Bottle caps travel round a flat curved track on a vibrating feeder. The track needs an outer wall, and this wall also helps to reject caps that stand upside down.

- Datum: the centre of the track's curve. The floor's outer edge has a radius of 195 mm and runs through 280 degrees.
- Part of the floor has a slot whose outer edge has a radius of 191.8 mm. What remains between slot and wall is a ledge.
- Caps: 23 mm high, 14 mm across at the rim and 11 mm at the top, pressed lightly against the wall. The ledge must carry a rim but miss a top. A plate with an edge radius of 178.5 mm, 17 mm above the floor, keeps caps from leaning inward.
- Motion: twists 0.2 degrees each way at 100 Hz. Added mass upsets the tuning.
- The floor is 2 mm stainless steel 304, and the wall stays on it for good.
- 40 a year.

The wall's thickness decides which caps fall. An upside-down cap touches the wall with its 14 mm rim, so its 11 mm top stands (14 - 11) / 2 = 1.5 mm away. The ledge has to be narrower than that. With its outer face flush with the floor's edge, a 2 mm wall leaves 195 - 2 - 191.8 = 1.2 mm. A cap on its rim still finds support, with the plate on its inner side to steady it, and one on its top drops through.

I make it 30 mm high, 7 mm above a standing cap. More would only add mass to the vibrating bowl. As it is, the strip weighs about 0.45 kg.

It is a plain strip of 304, laser-cut about 948 mm long and rolled to a 195 mm outside radius through 280 degrees. It is then TIG welded to the floor, which needs the same steel.

The part in build123d (millimetres):

```python
"""Outer track wall."""

from build123d import *

BOWL_T = 2
OUTER_R = 195
OUTER_H = 30
OUTER_START = -100
OUTER_WRAP = 180 - OUTER_START


def arc_wall(r, t, angle):
    """The section of a rolled wall of outer radius r, symmetric about +x."""
    with BuildSketch() as sketch:
        with BuildLine():
            outer, inner = CenterArc((0, 0), r, -angle / 2, angle), CenterArc((0, 0), r - t, -angle / 2, angle)
            Line(outer @ 0, inner @ 0)
            Line(outer @ 1, inner @ 1)
        make_face()
    return sketch.sketch


with BuildPart() as part:
    extrude(arc_wall(OUTER_R, BOWL_T, OUTER_WRAP), OUTER_H)

result = part.part
```
